- Covers the number window in the handle of a hand-held laboratory pipette. Three digit drums turn behind it and must be readable.
- Datum: the floor of the recess in the plastic handle, at the window's centre. The recess is 22.04 x 6.24 mm and 1.5 to 1.7 mm deep.
- A triangular pointer on the handle juts into the recess from one long side. It is 4 mm long at its base and 0.7 mm high, centred 3.4 mm toward the plunger end.
- An opening of 22 x 4.8 mm runs through the floor. At its two short ends, within 1.4 mm of the centre line, the wall below the floor is 1.0 to 1.3 mm thick.
- The drums' surface passes 1.9 mm below the floor.
- Fitted by hand from outside, without glue or welding.
- Wiped with 70 % ethanol.
- 20,000 a year.

The digits are read through this piece and it cannot be glued, so it is a clear polycarbonate moulding that snaps in.

The plate is 21.8 x 6.0 x 1.2 mm. That leaves 0.12 mm all round, and its long edges rest on the ledges beside the opening. Its face lies 0.3 to 0.5 mm below the handle's surface, so a flat bench does not rub it.

A leg at each end passes through the opening and carries a 0.45 mm barb. The barb's upper face is 1.4 mm down, just under the 1.0 to 1.3 mm wall. Across the barbs the lens measures 22.7 mm, so it is bowed to get them through the 22 mm opening. The legs end 1.7 mm down, 0.2 mm clear of the drums.

Only one long edge is notched for the pointer, so the lens fits only one way round. The gate is on a long edge, away from the viewing face.

CAD program (build123d, mm):

```python
"""Lens."""

from build123d import *

WINDOW_X = 148
WINDOW_L = 22
WINDOW_W = 6.2
INDEX_X, INDEX_L, INDEX_H = 151.4, 4, 0.7
LENS_LEG = 1.4


def outline(points, plane=Plane.XY):
    clockwise = sum((b[0] - a[0]) * (b[1] + a[1]) for a, b in zip(points, [*points[1:], points[0]])) > 0
    with BuildSketch(plane) as sketch:
        Polygon(*(points[::-1] if clockwise else points), align=None)
    return sketch.sketch


def window_outline(inset=0):
    """The window about its middle, with the index on its near edge."""
    x, y, index = WINDOW_L / 2 - inset, WINDOW_W / 2 - inset, INDEX_X - WINDOW_X
    return [(x, -y), (x, y), (-x, y), (-x, -y), (index - INDEX_L / 2, -y), (index, INDEX_H - y), (index + INDEX_L / 2, -y)]


end = WINDOW_L / 2 - 0.1
with BuildPart() as lens:
    extrude(outline(window_outline(0.1)), 1.2)
    for side in (1, -1):  # the lens is bowed to get these barbs under the ends of the window
        leg = [(end - 1.1, 0), (end, 0), (end, -LENS_LEG), (end + 0.45, -LENS_LEG), (end, -LENS_LEG - 0.3), (end - 1.1, -LENS_LEG - 0.3)]
        extrude(outline([(side * x, z) for x, z in leg], Plane.XZ), 1.4, both=True)

result = lens.part
```
